A robot's elbow gear case is open on one side. Its cover must seal the oil in and carry two bearings. Datum: joint face, elbow axis at (0, 0); heights run outward.

1. The aluminium case's rim is 14 mm wide, round circles of radius 99.7 at (0, 0), 53.2 at (−99.6, 19.6) and 75.2 at (−83.8, −39.1).
2. Taper bearing, 90 mm outside, on the axis: 3 to 20 mm, thrust toward the joint face. Lip seal, 100 mm outside: 21 to 28 mm.
3. Needle bearing, 24 mm outside, at (−83.8, −39.1): 2 to 15 mm.
4. Gear teeth load each bearing with 4 kN at peak.
5. The lower arm turns past at 31 mm. Beyond 16 mm, a lug sweeps everything outside a radius of 116 mm.
6. Both bearings line up with seats in the case. Provide oil plugs.
7. At the elbow's zero, a mark at (0, 68) stands in line with one on the lower arm.

Mass counts, as the elbow swings. 1,500 a year.

The elbow is swung by the shoulder, so the cover is aluminium, like its case. All its outer shapes draw in one direction, and 1,500 a year suits a permanent die.

The plate is 9 mm thick. A cone, 168 mm across at its foot and 114 at its top, carries the bearing load out to the plate. It ends at 29 mm, 2 mm short of the lower arm. The needle bearing's boss stays inside the lug's sweep.

The taper bearing's ring goes in from outside, against a lip with an 82 mm bore that takes the thrust. Its seat is bored to 89.96 mm. Aluminium grows more than steel by about 0.04 mm over 40 °C, so a ring of full size keeps its grip up to that rise. A ring may be 0.018 mm smaller, though; its 0.022 mm of grip is gone after about 22 °C, and then only the thrust holds it against the lip. The seat must therefore be bored smaller than drawn, to 89.94 mm at most: the smallest ring then has 0.042 mm of grip, enough for the 40 °C.

Eight M6 screws hold the joint, and liquid flange sealant closes it. A dowel and a diamond pin align it. The joint face and pin holes are cut first and locate the cover for the axle's seats.

The model, in build123d:

```python
"""Elbow gear cover.

The elbow axis is Y, and places across it are (X, Z). The joint face lies at Y = -89; the brief's heights run from it toward -Y.
"""

import math
from collections import namedtuple
from functools import cache
from build123d import *

Teeth = namedtuple("Teeth", "module count mate shift start end cone datum topped play", defaults=(0, 0, 0, 0.03))
Seat = namedtuple("Seat", "axis spot face steps lead_ins", defaults=(1,))  # a stepped bore: (d, to), from its mouth inward; so many steps begin with a chamfer
Holes = namedtuple("Holes", "kind axis spots d top bottom")
Bolts = namedtuple("Bolts", "axis spots d length seat face standard", defaults=("ISO4762",))  # heads bear at seat, threads begin at face


def polar(radius, angle, centre=(0, 0)):
    return (centre[0] + radius * math.cos(math.radians(angle)), centre[1] + radius * math.sin(math.radians(angle)))


def grown(circles, by):
    return [(u, v, r + by) for u, v, r in circles]


def cleared(bolts, top, bottom):
    return Holes("through", bolts.axis, bolts.spots, CLEARANCE[bolts.d], top, bottom)


def sunk(bolts, top):
    return Holes("flat", bolts.axis, bolts.spots, COUNTERBORE[bolts.d], top, bolts.seat)


SHOULDER = (150, 486.5)  # X, Z of the shoulder's axis
LOWER_ARM = 700
DRAFT = 1.5
LEAD_IN = 0.5
DRILL_POINT = 140
SHIFT = 0.4
TAPER = 2
PITCH = {3: 0.5, 4: 0.7, 5: 0.8, 6: 1, 8: 1.25, 10: 1.5, 12: 1.75, 16: 2}
TAP_DRILL = {3: 2.5, 4: 3.3, 5: 4.2, 6: 5, 8: 6.8, 10: 8.5, 12: 10.2}
CLEARANCE = {3: 3.4, 4: 4.5, 5: 5.5, 6: 6.6, 8: 9, 10: 11, 12: 13.5, 16: 18.5}
COUNTERBORE = {3: 6.5, 4: 8, 5: 10, 6: 11, 8: 15, 10: 18, 12: 20, 16: 32}
PLUG_THREAD = 10
PLUG_SEAT = 17


def centres(teeth):
    return teeth.module * (teeth.count + teeth.mate) / 2


ARM_HUBS = [((0, 0), 78, -243, -152), ((0, LOWER_ARM), 72, -201, -120)]  # centre, radius, outer face, inner face
FINAL_3 = Teeth(1.25, 131, 17, -SHIFT, -88, -61, -TAPER, -74.5)
FIRST_3 = Teeth(0.8, 140, 12, -SHIFT, 3, 13)
SHAFT_3 = polar(centres(FINAL_3), 205)
SHAFT_3_Y = -45
NEEDLES_3 = 46
MOTOR_3 = polar(centres(FIRST_3), 105, SHAFT_3)
OUTER_CUP = -92
CASE_3_Y = -89
COVER_3_Y = -98
COVER_3_BOSS = -118
CASE_3 = [(0, 0, 101), (*MOTOR_3, 54), (*SHAFT_3, 76)]
COVER_3_CONE = (168, 114)  # the diameters of its foot and its top
COVER_3_BOLTS = Bolts("Y", [*(polar(93, a) for a in (-72, -24, 24, 66, 108)), polar(46, 130, MOTOR_3), *(polar(68, a, SHAFT_3) for a in (185, 245))], 6, 20, COVER_3_Y + 1, CASE_3_Y)
COVER_3_DOWELS, COVER_3_PLUGS = [polar(93, 45), polar(68, 215, SHAFT_3)], [(-85, 35), (-60, -75)]
COVER_3_SEATS = [Seat("Y", (0, 0), COVER_3_BOSS, [(100, -110), (89.96, OUTER_CUP), (82, CASE_3_Y)], 2), Seat("Y", SHAFT_3, CASE_3_Y, [(28, SHAFT_3_Y - NEEDLES_3), (23.98, -104), (19, -107)], 2)]
COVER_3_HOLES = [cleared(COVER_3_BOLTS, CASE_3_Y, COVER_3_Y), sunk(COVER_3_BOLTS, COVER_3_Y), Holes("ream through", "Y", COVER_3_DOWELS, 6.02, CASE_3_Y, COVER_3_Y),
                 Holes("tap through", "Y", COVER_3_PLUGS, PLUG_THREAD, CASE_3_Y, COVER_3_Y), Holes("flat", "Y", COVER_3_PLUGS, PLUG_SEAT, COVER_3_Y, COVER_3_Y + 1)]
MARK_D, MARK_DEEP = 2.5, 1
MARKS = {  # place, and the way into the piece
    "Base": [((0, 139.8, 150), (0, -1, 0))],
    "Turntable gear cover": [((0, 167.8, 188.5), (0, -1, 0))],
    "Shoulder gear cover": [((SHOULDER[0] + 85, -136.5, SHOULDER[1]), (-1, 0, 0))],
    "Lower arm": [((ARM_HUBS[0][1], -159, 0), (-1, 0, 0)), ((0, -127, LOWER_ARM + ARM_HUBS[1][1]), (0, 0, -1))],
    "Elbow gear cover": [((0, -109.85, 68), (0, 4, -3))],
    "Forearm nose": [((239, -58.7, 0), (0, 1, 0))],
    "Forearm tube": [((252, -55.8, 0), (0, 1, 0))],
    "Wrist fork": [((31.4, -19, 41.8), (-3, 0, -4))],
    "Tilting body": [((31.8, -10, 42.4), (-3, 0, -4)), ((42.4, 0, -31.8), (-4, 0, 3))],
    "Tool flange": [((62.2, 0, -25), (0, 0, 1))],
}
PLANES = {"X": Plane.YZ, "Y": Plane.XZ, "Z": Plane.XY}


def point(axis, level, spot=(0, 0)):
    u, v = spot[:2]
    return Vector({"X": (level, u, v), "Y": (u, level, v), "Z": (u, v, level)}[axis])


def plane(axis, level):
    return PLANES[axis].offset(-level if axis == "Y" else level)


def on(axis, level=0, spot=(0, 0), side=1, turn=0):
    """The place of a piece whose own Z lies along that axis."""
    return Plane(point(axis, level, spot), point(axis, 0, polar(1, turn)), point(axis, side)).location


def corners(circles):
    """Start, middle and end of the band's arc on each circle."""
    normals = []
    for (u0, v0, r0), (u1, v1, r1) in zip(circles, [*circles[1:], circles[0]]):
        normals.append(math.degrees(math.atan2(v1 - v0, u1 - u0) - math.acos((r0 - r1) / math.hypot(u1 - u0, v1 - v0))))
    arcs = []
    for circle, first, last in zip(circles, [normals[-1], *normals], normals):
        sweep = (last - first) % 360 - 360 * (circle[2] < 0)
        arcs.append([polar(circle[2], first + sweep * share, circle) for share in (0, 0.5, 1)])
    return arcs


def outline(axis, level, circles):
    with BuildSketch(plane(axis, level)) as sketch:
        if len(circles) == 1:
            with Locations(circles[0][:2]):
                Circle(circles[0][2])
        else:
            arcs = corners(circles)
            with BuildLine():
                for arc, following in zip(arcs, [*arcs[1:], arcs[0]]):
                    ThreePointArc(*arc)
                    Line(arc[2], following[0])
            make_face()
    return sketch.sketch


def pad(axis, circles, root, top, draft=DRAFT, edge=0):
    """An outline raised from root to top with draft, its top edge rounded."""
    with BuildPart() as part:
        if draft:
            loft([outline(axis, root, circles), outline(axis, top, grown(circles, -abs(top - root) * math.tan(math.radians(draft))))], ruled=True)
        else:
            extrude(outline(axis, root, circles), abs(top - root), dir=point(axis, top - root).normalized())
        if edge:
            fillet(part.edges().filter_by_position(getattr(Axis, axis), top - 0.01, top + 0.01), edge)
    return part.part


def boss(axis, spot, radius, root, top, draft=DRAFT, edge=0):
    with BuildPart() as part:
        add(revolved(axis, [(0, root), (2 * radius, root), (2 * (radius - abs(top - root) * math.tan(math.radians(draft))), top), (0, top)], spot))
        if edge:
            fillet(part.edges().filter_by(GeomType.CIRCLE).sort_by(SortBy.RADIUS)[0], edge)
    return part.part


def revolved(axis, profile, spot=(0, 0)):
    """A solid of revolution from points (d, level); a third size is the radius of the arc that leads to the point."""
    with BuildPart() as part:
        with BuildSketch(Plane(on(axis, 0, spot) * Rot(90, 0, 0))):
            with BuildLine():
                for a, b in zip(profile, [*profile[1:], profile[0]]):
                    if len(b) > 2:
                        RadiusArc((a[0] / 2, a[1]), (b[0] / 2, b[1]), -b[2])
                    elif a[:2] != b[:2]:
                        Line((a[0] / 2, a[1]), (b[0] / 2, b[1]))
            make_face()
        revolve(axis=Axis(point(axis, 0, spot), point(axis, 1)))
    return part.part


def drill_depth(holes):
    """How far the drill's full diameter goes past a blind thread or reamed length."""
    return {"tap": math.ceil(2.5 * PITCH.get(holes.d, 0)), "ream": 1.5}.get(holes.kind, 0)


def drill_size(holes):
    return TAP_DRILL[holes.d] if "tap" in holes.kind else round(holes.d) - 0.2 if "ream" in holes.kind else holes.d


def drilled(*patterns):
    """The room that these holes take."""
    rooms = []
    for holes in patterns:
        way, core = math.copysign(1, holes.bottom - holes.top), drill_size(holes)
        profile = [(0, holes.top), (holes.d, holes.top), (holes.d, holes.bottom), (0, holes.bottom)]
        if holes.kind in ("tap", "ream", "blind"):
            floor = holes.bottom + way * drill_depth(holes)
            profile[-1:] = [(core, holes.bottom), (core, floor), (0, floor + way * core / 2 / math.tan(math.radians(DRILL_POINT / 2)))]
        room = revolved(holes.axis, profile)
        rooms += [Pos(point(holes.axis, 0, spot)) * room for spot in holes.spots]
    return rooms


def marked(piece):
    """The room that this piece's zero marks take."""
    mark = drilled(Holes("flat", "Z", [(0, 0)], MARK_D, -1, MARK_DEEP))[0]
    return [Plane(place, z_dir=inward) * mark for place, inward in MARKS[piece]]


def bored(*seats):
    """The room that these seats take, each with its lead-in."""
    rooms = []
    for axis, spot, level, steps, lead_ins in seats:
        profile = [(0, level)]
        for k, (d, to) in enumerate(steps):
            mouth = [(d + 2 * LEAD_IN, level), (d, level + math.copysign(LEAD_IN, to - level))] if k < lead_ins else [(d, level)]
            profile, level = [*profile, *mouth, (d, to)], to
        rooms.append(revolved(axis, [*profile, (0, level)], spot))
    return rooms


@cache
def gear_cover_3_skin():
    with BuildPart() as part:
        add(pad("Y", grown(CASE_3, -1), CASE_3_Y + 2, COVER_3_Y, 2, 1))
        add(revolved("Y", [(0, COVER_3_Y), (COVER_3_CONE[0], COVER_3_Y), (COVER_3_CONE[1], COVER_3_BOSS), (0, COVER_3_BOSS)]))
        fillet(part.edges().filter_by(GeomType.CIRCLE).filter_by_position(Axis.Y, COVER_3_BOSS - 0.01, COVER_3_BOSS + 0.01), 8)
        add(boss("Y", SHAFT_3, 21, COVER_3_Y, -112, 8, 3))
    return part.part


with BuildPart() as part:
    add(gear_cover_3_skin())
    split(bisect_by=plane("Y", CASE_3_Y), keep=Keep.TOP)
    add(bored(*COVER_3_SEATS) + drilled(*COVER_3_HOLES) + marked("Elbow gear cover"), mode=Mode.SUBTRACT)

result = part.part
```
